Design the pinion on the end of a tow tractor's drive motor. The motor turns at 3,100 rpm and gives 10.9 N m at peak; its brake, on the same shaft, gives 12 N m. The pinion runs in oil, and must come off for a new seal without a puller.

From the shaft's 25 mm shoulder:
- the shaft is 13.97 mm, ends at 17.5 mm, and has one key 5 mm wide and 14 long, centred at 9 mm, standing 2 mm out;
- the mating gear has 85 teeth, module 2, 20 degrees, case hardened, from 1 to 17 mm, with its axis 102 mm away;
- the gearbox cover is at 23 mm, and the end washer with its screw takes 4 mm.

120 a year.

Centre distance and mating gear settle the teeth: 2 × 102 / 2 − 85 = 17. That is also the fewest that a 20 degree hob cuts without weakening the roots.

The brake's 12 N m makes 12 / 0.017 = 706 N at the teeth, which is modest. Wear counts more, as every tooth meets the gear 186,000 times an hour. So the pinion is 16MnCr5, hobbed and case hardened like its partner.

The teeth run over the full 18 mm. They overlap the gear by 1 mm at each end, and the pinion ends 0.5 mm beyond the shaft, so the washer clamps it to the shoulder. With the washer on, 1 mm is left to the cover.

The bore is ground to 14 mm and slides on by hand. A broached keyway, 2.3 mm deep, carries the torque and leaves nearly 5 mm of steel under the tooth gaps.

The model, in CadQuery:

```python
"""Motor pinion. z runs along the shaft, whose 25 mm shoulder is at z = 101."""

import cadquery as cq
from math import acos, cos, degrees, pi, radians, sin, tan

KEYS = {14: (5, 3, 2.3)}  # shaft: width, depth in shaft, depth in hub
MODULE = 2
BACKLASH = 0.12
PINION_TEETH = 17
MOTOR_PINION_AT = (101, 119)
MOTOR_PINION_BORE = 14


def polar(r, angle):
    return r * cos(radians(angle)), r * sin(radians(angle))


def gear_outline(teeth, z):
    """Involute spur teeth, 20 degrees, one of them centred on +x."""
    r = MODULE * teeth / 2
    base, root, tip = r * cos(radians(20)), r - 1.25 * MODULE, r + MODULE

    def half(at):
        roll = acos(min(base / at, 1))
        return degrees((pi * MODULE / 2 - BACKLASH) / (2 * r) + tan(radians(20)) - radians(20) - tan(roll) + roll)

    foot = max(base, root)
    flank = [foot + (tip - foot) * k / 4 for k in range(5)]
    sketch = cq.Workplane("XY", origin=(0, 0, z)).moveTo(*polar(root, -half(foot)))
    for k in range(teeth):
        a, b = 360 * k / teeth, 360 * (k + 1) / teeth
        if foot > root:
            sketch = sketch.lineTo(*polar(foot, a - half(foot)))
        sketch = (
            sketch.spline([polar(at, a - half(at)) for at in flank[1:]], includeCurrent=True)
            .threePointArc(polar(tip, a), polar(tip, a + half(tip)))
            .spline([polar(at, a + half(at)) for at in flank[-2::-1]], includeCurrent=True)
        )
        if foot > root:
            sketch = sketch.lineTo(*polar(root, a + half(foot)))
        sketch = sketch.threePointArc(polar(root, (a + b) / 2), polar(root, b - half(foot)))
    return sketch.close()


def keyway(bore, z0, z1):
    """A keyway broached through the +x side of a hub."""
    width, _, depth = KEYS[bore]
    return cq.Workplane("XY", origin=(0, 0, z0 - 1)).box(
        bore / 2 + depth, width, z1 - z0 + 2, centered=(False, True, False)
    )


def spur_gear(teeth, bore, z0, z1):
    """Teeth from z0 to z1, with a keyed bore that has a lead-in at both ends."""
    return (
        gear_outline(teeth, z0)
        .extrude(z1 - z0)
        .faces(">Z")
        .workplane(origin=(0, 0, z1))
        .hole(bore)
        .edges("%CIRCLE")
        .edges(cq.selectors.RadiusNthSelector(0))
        .chamfer(0.5)
        .cut(keyway(bore, z0, z1))
    )


result = spur_gear(PINION_TEETH, MOTOR_PINION_BORE, *MOTOR_PINION_AT)
```
